Between a robot arm's shoulder housing and its upper link sits a part that stays in the housing's neck and gives the link a flat face to bolt to, so that the link can be taken off alone. With the neck's face as datum, the neck is 113 mm outside, 116 mm over the silicone band that covers its screws, and bored 106 mm to a depth of 10.4 mm; eight M4 screws enter radially 5.4 mm below the face, the first 22.5° from a slot for a 4 mm clocking pin. The link's flange, 116 mm across with a pilot 87.96 mm in diameter and 2 mm long, seats 1 mm above the datum and copies whatever axial screw pattern this part sets, it must return to the same angle, wires need a 72 mm passage, the joint bends with up to 190 Nm, and 40 are needed a year.

Everything that locates here is round and on one axis, so the part is turned from 6061-T6 hollow bar and anodised. A spigot of 105.94 mm enters the neck with 0.06 mm of play, a 1 mm collar stops it on the neck's face, and an 88 mm bore takes the link's pilot.

Twelve M4 threads on a 98 mm circle hold the link. Under 190 Nm the most loaded screw sees 4 × 190 / (12 × 0.098) = 650 N. They run through the full 11 mm. Starting the circle at 15° keeps every axial thread at least 7.5° from a radial one, which leaves at least 2.4 mm of metal between them.

A 3.98 mm hole at 90°, 7.5 mm deep, takes a pressed 4 mm pin that sets the link's angle. A 4 mm radial hole at 0° holds the pin for the neck's slot.

The part in build123d (millimetres):

```python
"""Shoulder ring."""

import math
from collections import namedtuple
from build123d import *

class Sizes:
    """A group of named sizes."""

    def __init__(self, **sizes):
        self.__dict__.update(sizes)


SHOULDER_OFFSET = 135.85
WRIST_LENGTH = 94.65
NECK_FIT = 0.06
TIGHT = 0.02
BIG_NECK = Sizes(name="Large", d=116, seat=113, band=111, bore=106, width=10.4, spigot=10, hollow=93, m=4, screw=10, count=8, screws_at=5.4, pin=4)
WRIST_NECK = Sizes(name="Small", d=75, seat=72.5, band=71, bore=66, width=8.4, spigot=8, hollow=55, m=3, screw=8, count=6, screws_at=4.2, pin=3)
Plug = namedtuple("Plug", "ways pitch pin depth height side peg", defaults=(0, None))
LARGE = Sizes(
    name="Large", d=120, seam=65, neck=BIG_NECK, rim=42, top=71, crown=10, shoulder=8,
    cap_m=3, cap_screw=10, cap_circle=103, cap_angles=(45, 135, 225, 315), cap_boss=9, cap_pillar=13, cap_washer=7,
    # the sizes from here on lie inside
    inside=112, window=(28, 46), mouth=114.4, flange=113.8, flange_t=7, seal=(110, 2.5), seal_groove=3.15, pilot=63, pilot_t=2,
    gear_d=110, gear_back=-24, gear_ring=23, out_d=85, wave=(-55, -45), cup=0.7,
    gear_m=4, gear_screw=20, gear_circle=102, gear_count=12, gear_first=0, out_screw=14, out_circle=77, out_count=16, dowel=(4, 12),  # the bolt circles of a size 25 hat-type gear
    lip_seal=(20, 26, 4), flange_hub=(26, 7), steady=(12, 18, 4), steady_ring=13.8,
    case_t=5, ring_t=8, ring_bore=90, case_d=88, case_top=16,
    bearing_sizes=(25, 37, 7), inner_ring=28.8, lip=2, lip_bore=33,
    stator_d=76, stator_bore=46, stack=(-11, 9), winding=3.5, magnet_seat=28, collar=31,
    shaft_end=22, shaft_bore=16.5, flat=0.8, tube=15.5, tube_bore=(13.5, 97), tube_neck=9.5, ring_seat=11, bush=(12.7, 10.5), clip=(21, 1.3, 1.2, 2.8), clip_edge=1.5,
    shield_t=4, shield_boss=43, post_m=3, post_af=5.5, post_circle=82, post_stud=9, board_screw=6,
    star=25.5, star_t=2, spring=2.5, spring_d=31, star_d=44, star_root=32, pin=3, stroke=5, solenoid=(17, 12, 12), solenoid_m=2.5, solenoid_screw=6,
    hub=4.5, hub_d=38, dish=33, disc_d=50, disc_bore=38, set_screw=(3, 6), magnet_d=30, board=42, board_d=92, board_bore=18, board_flat=43, lead_r=31, lead_angle=315, lead_hole=6.5,
    chain=Plug(4, 3.5, 1.2, 8.5, 17.8), motor=Plug(3, 3.5, 1.2, 8.5, 17.8), tube_plug=16, branch_plug=33, motor_plug=(2, -22), brake_plug=(-14, 36), wire=2.2, wire_bend=6.6, coil=3.5,
    average=108, peak=150)
SMALL = Sizes(
    name="Small", d=77, seam=47.3, neck=WRIST_NECK, rim=27.5, top=56, crown=0, shoulder=6,
    cap_m=2.5, cap_screw=8, cap_circle=63.6, cap_angles=(55, 180, 305), cap_boss=6.4, cap_pillar=9.5, cap_washer=6,
    # the sizes from here on lie inside
    inside=70.4, window=(18, 26), mouth=72.6, flange=72.2, flange_t=5, seal=(70, 1.5), seal_groove=2, pilot=37, pilot_t=1.5,
    gear_d=70, gear_back=-19, gear_ring=16, out_d=50, wave=(-40, -33), cup=0.5,
    gear_m=3, gear_screw=16, gear_circle=64, gear_count=8, gear_first=22.5, out_screw=10, out_circle=44, out_count=8, dowel=(3, 10),  # the bolt circles of a size 14 hat-type gear
    lip_seal=(12, 16, 3), flange_hub=(17, 6), steady=(7, 11, 3), steady_ring=8.1,
    case_t=4, ring_t=6, ring_bore=57, case_d=56, case_top=10,
    bearing_sizes=(15, 24, 5), inner_ring=17.9, lip=1.5, lip_bore=21,
    stator_d=46, stator_bore=28, stack=(-9.5, 4.5), winding=2.5, magnet_seat=17.5, collar=19.5,
    shaft_end=13, shaft_bore=9.2, flat=0.4, tube=8.5, tube_bore=(6.8, 50), tube_neck=5, ring_seat=6.5, bush=(6, 4.8), clip=(12.4, 1.1, 1, 2), clip_edge=0.9,
    shield_t=3, shield_boss=29, post_m=2.5, post_af=4, post_circle=51, post_stud=7, board_screw=6,
    star=16.5, star_t=1.5, spring=1, spring_d=18.5, star_d=28, star_root=21, pin=2, stroke=3, solenoid=(10, 8, 8), solenoid_m=2, solenoid_screw=5,
    hub=4.5, hub_d=26, dish=21.5, disc_d=32, disc_bore=24, set_screw=(2.5, 4), magnet_d=20, board=30, board_d=62, board_bore=11, board_flat=26, lead_r=20, lead_angle=322, lead_hole=4.5,
    chain=Plug(4, 2.5, 1.2, 6.4, 15, 1.4, (1.34, 1.3)), motor=Plug(3, 2.5, 0.95, 5.75, 9.8), tube_plug=-14, branch_plug=18, motor_plug=(5, -12.5), brake_plug=(-10, 22), wire=1.6, wire_bend=5, coil=1.5,
    average=11, peak=28)
OPTICAL_HEAD, READING_GAP, CODE_DISC = (4, 5, 1.6), 1.4, 0.5
NOSE_PAST = 1.5
LARGE.branch, SMALL.branch = SHOULDER_OFFSET - LARGE.seam, WRIST_LENGTH - SMALL.seam
for J in (LARGE, SMALL):
    J.mouth_z = 0.6 - J.seam
    J.gear_face = J.flange_t - J.seam
    J.ring = J.gear_back + J.case_t
    J.front_bearing = J.gear_back + J.lip
    J.rear_bearing = J.case_top - 2
    J.shield_top = J.case_top + J.shield_t
    J.hub_z = J.star + J.star_t + J.spring
    J.hub_top = J.hub_z + J.hub
    J.disc_z = J.board - OPTICAL_HEAD[2] - READING_GAP - CODE_DISC
    J.clip_groove = (J.hub_top + J.clip[2] - J.clip[1], J.hub_top + J.clip[2])  # DIN 471; clip: groove diameter and width, ring thickness and breadth
    J.shaft_top = J.clip_groove[1] + J.clip_edge
    J.magnet_z = J.shaft_top + 0.6
    J.seal_z = J.gear_face + J.pilot_t - J.lip_seal[2]  # lip_seal: shaft, bore and width
    J.nose = J.seal_z - NOSE_PAST
    J.steady_z = J.shaft_top - J.steady[2]  # steady: bore, outside and width of the cable tube's bearing
    J.relief = (J.out_d + 2, J.pilot - 6)
    J.flange_end = -J.seam - J.flange_hub[1]
    J.dowel_angle = J.gear_first - 180 / J.gear_count
    J.solenoid_r = J.star_d / 2 + J.pin + 0.5
SHOULDER = Sizes(ring=1, flange=9, circle=98, screws=12, pilot=88, bore=72, dowel_angle=90, dowel_depth=4.5)
PITCH = {2: 0.4, 2.5: 0.45, 3: 0.5, 4: 0.7, 5: 0.8, 6: 1, 8: 1.25, 10: 1.5, 12: 1.75}
Z = Vector(0, 0, 1)
Holes = namedtuple("Holes", "spots d depth blind tap tap_depth reamed sink step fine", defaults=(False, 0, 0, False, 0, None, 0))


def cos(angle):
    return math.cos(math.radians(angle))


def sin(angle):
    return math.sin(math.radians(angle))


def tapped(spots, m, depth, blind=True, fine=0):
    pitch = fine or PITCH[m]
    return Holes(spots, round((m - pitch) * 20 + 0.01) / 20, depth + 3 * pitch * blind, blind, m, depth, fine=fine)


def evenly(count, first=None):
    first = 180 / count if first is None else first
    return [first + 360 * k / count for k in range(count)]


def circle(d, angles, z, way):
    """Spots on a bolt circle about z."""
    return [(Vector(d / 2 * cos(a), d / 2 * sin(a), z), way) for a in angles]


def radial(d, angles, plane):
    """Spots round a diameter in that plane, looking at its axis."""
    return [(plane.origin + (out := plane.x_dir * cos(a) + plane.y_dir * sin(a)) * (d / 2), -out) for a in angles]


def facing(point, way):
    """The place of a screw that goes in that way."""
    return Plane(point, z_dir=-way).location


def drill(*sets):
    """Cuts the holes from the part that is being built."""
    for h in sets:
        points = [(0, 0.01), (0, -h.depth - h.blind * h.d * 0.3), (h.d / 2, -h.depth)]
        wide, deep = (h.tap, h.tap_depth) if h.tap else h.step or (h.d, 0)
        if deep == h.depth:
            points[-1] = (wide / 2, -deep)
        elif deep:
            points += [(h.d / 2, -deep), (wide / 2, -deep)]
        points += [(wide / 2, (wide - h.sink) / 2), (h.sink / 2, 0), (h.sink / 2, 0.01)] if h.sink else [(wide / 2, 0.01)]
        tool = Solid.revolve(Face(Wire.make_polygon([(r, 0, z) for r, z in points])), 360, Axis.Z)
        add([tool.moved(facing(*spot)) for spot in h.spots], mode=Mode.SUBTRACT)


def steps(*rows):
    """(diameter, z) corners of a stepped round, from z, diameter, z, diameter, ..., z."""
    return [(rows[k], rows[k + side]) for k in range(1, len(rows), 2) for side in (-1, 1)]


def profile(outside, inside=None, edge=0.4):
    """The closed (radius, z) outline of a turned piece, with its square outer edges chamfered."""
    ring = [(d / 2, z) for d, z in outside + (inside or [(0, outside[0][1]), (0, outside[-1][1])])[::-1]]
    points = []
    for a, b, c in zip(ring[-1:] + ring, ring, ring[1:] + ring):
        u, v = Vector(*b) - Vector(*a), Vector(*c) - Vector(*b)
        size = round(min(edge, 0.45 * u.length, 0.45 * v.length), 2)
        if b[0] > 0 and size >= 0.2 and u.normalized().cross(v.normalized()).Z > 0.99:
            points += [tuple(Vector(*b) - u.normalized() * size)[:2], tuple(Vector(*b) + v.normalized() * size)[:2]]
        else:
            points.append(b)
    return points


def section(points, plane=Plane.XZ):
    """A sketch through these corners."""
    with BuildSketch(plane) as sketch:
        with BuildLine():
            Polyline(*points, close=True)
        make_face()
    return sketch.sketch


def turned(outline, *holes):
    """A piece revolved about z, with its holes."""
    with BuildPart() as piece:
        revolve(section(outline), Axis.Z)
        drill(*holes)
    return piece.part


def spigot_holes(neck, plane, hollow=None):
    return tapped(radial(neck.bore - NECK_FIT, evenly(neck.count), plane.offset(-neck.screws_at)), neck.m, (neck.bore - (hollow or neck.hollow)) / 2 + 0.5, blind=False)


def spigot_pin_hole(neck, plane, hollow=None):
    return Holes(radial(neck.bore - NECK_FIT, [0], plane.offset(-neck.screws_at)), neck.pin, (neck.bore - (hollow or neck.hollow)) / 2 + 0.5, reamed=True)


def shoulder_spots(z):
    return circle(SHOULDER.circle, evenly(SHOULDER.screws), z, -Z)


def shoulder_dowel_spots(z, way):
    return circle(SHOULDER.circle, [SHOULDER.dowel_angle], z, way)


def shoulder_ring():
    N, through = BIG_NECK, BIG_NECK.spigot + SHOULDER.ring
    return (profile(steps(-N.spigot, N.bore - NECK_FIT, 0, N.d, SHOULDER.ring), steps(-N.spigot, SHOULDER.pilot, SHOULDER.ring), 0.3),
            tapped(shoulder_spots(SHOULDER.ring), 4, through, blind=False), Holes(shoulder_dowel_spots(SHOULDER.ring, -Z), LARGE.dowel[0] - TIGHT, LARGE.dowel[1] - SHOULDER.dowel_depth, blind=True, reamed=True),
            spigot_holes(N, Plane.XY, SHOULDER.pilot), spigot_pin_hole(N, Plane.XY, SHOULDER.pilot))


result = turned(*shoulder_ring())
```
